In the width lock of a wearable frame, a cam squeezes a rubber pad, and something must lie between them so that the closing cam doesn't drag the rubber sideways. Measured from the pad's middle, the pad reaches 4.1 mm each way along the cam's path and is 7.8 mm wide; the cam's nose, 1.3 mm in radius, touches down 3.3 mm to one side, presses the pad in by 1.6 mm at the middle and rests 2.8 mm to the other side, beyond which the metal window ends at 13.6 mm. The rim of the window's wall at that end lies about 0.35 mm below the face of the free pad. The window is 8.2 mm wide, the lock is worked by hand outdoors in rain and sweat, and 20,000 pieces are needed a year.

The cam should slide on something hard, and its friction should end in metal. A flat strip can do both, if its tail meets the metal. It starts 4.0 mm before the pad's middle, so the nose, which lands at 3.3, never touches bare rubber. It then runs on to the window's end at 13.6, which makes it 17.6 mm long. As the lever shuts, the nose pushes the strip that way, and its tail should bear on the window instead of shearing the pad. A plain window wall is too low for that: its rim is 0.35 mm below the strip's underside, and the nose, landing on the pad's far side, tips the tail up by as much as 2.6 mm more. With the strip's own 0.4 mm, the tail's top then stands 3.35 mm above the rim. A lip bent down from the tail can't make that up: it would have to be over 2.95 mm long, and the window's floor is only 2.8 mm below the free strip, which sinks by another 1.6 mm. So I ask the casting's designer to raise the wall at that end by 3.5 mm, as a land along the casting; the lever then still opens past 180°, and the tubes slide from 112°. A single casting, turned over, can't serve both sides of the frame with a land at each end. On the other side the land would come under the lever's handle, which clears the rim by only 0.2 mm when shut, and the lock wouldn't close. So I also ask for a left and a right casting, each with the land at the tail's end only. The strip is drawn for that land; without it, the push shears the pad.

The width is 7.8 mm, as the pad's, which leaves 0.2 mm a side in the window. I stamp it from 0.4 mm stainless spring steel 301. That stands sweat and is hard enough for the cam. It hardly bends over the pad, where 90 N on each half would bend it by 0.1 mm, so it sinks and tips with the rubber as a plate. The corners have a 0.5 mm radius. It is bonded to the pad, so it needs no holes or bent ends.

The part in CadQuery (millimetres):

```python
"""Lock shoe. A spring strip bonded on the pad. The cam slides on it, and its tail bears on the land asked for at the window's end, so that shutting doesn't drag the rubber.
x runs along the cam's path from the strip's own middle: the pad's middle is at x = 4.8, the tail's end at x = -8.8. The pad's face is at z = 0."""

import cadquery as cq

LOCK_W = 7.8
LOCK_SHOE_L = 17.6
LOCK_SHOE_T = 0.4
LOCK_SHOE_R = 0.5


shoe = (
    cq.Workplane("XY")
    .rect(LOCK_SHOE_L, LOCK_W)
    .extrude(LOCK_SHOE_T)
    .edges("|Z")
    .fillet(LOCK_SHOE_R)
)

result = shoe
```
